Each rear wheel of our toy car has an axle of its own, so that's 400,000 a year. All distances are from the car's centreline, outward.

The axle carries an acetal gear from 8 to 13.7 mm, bored 2.46. It turns in two greased plastic bearings, bored 2.65, from 14 to 17.1 and from 30.4 to 33.8. The wheel's hub sits from 34.1 outward, with a blind 2.46 bore that ends at 47. Inward, nothing may pass 6 mm, as the other side's axle is close.

Gear and hub must turn with the axle at up to 0.04 N m. The tyre's middle is at 42 mm, and a child leaning right over one wheel puts 50 N on it. Indoor use, up to 540 rpm.

Bending by a leaning child settles the thickness. The tyre's middle is 8.2 mm outside the outer bearing, so 50 N gives 410 N mm. At 2.5 mm diameter that is 267 MPa, which drawn wire should just bear, and which is to be tested; at 2 mm it would be 522, and the axle would bend.

The axle is a plain round, 39 mm long, from the gear's inner face to the floor of the hub's bore. It has no head or shoulder: the gear's hub and the wheel's hub stand on either side of the bearings and keep it in place. Both ends are pointed, 0.3 mm in over 0.4, to start straight in the bores.

A header cuts and points it from low-carbon wire at the rate this volume needs. Knurls are then rolled where gear and hub grip, and carry the torque into the plastic; they are drawn smooth here. Nickel plating keeps off rust.

The part in CadQuery (millimetres):

```python
"""Rear axle, along z: its inner end is at z = 0, 8 mm from the car's centreline, and +z points outward."""

import cadquery as cq

PIN = 2.5
AXLE_L = 39


def shaft_profile(d, length):
    return [(0, 0), (d / 2 - 0.3, 0), (d / 2, 0.4), (d / 2, length - 0.4), (d / 2 - 0.3, length), (0, length)]


AXLE_PROFILE = shaft_profile(PIN, AXLE_L)

result = cq.Workplane("XZ").polyline(AXLE_PROFILE).close().revolve(360, (0, 0), (0, 1))
```
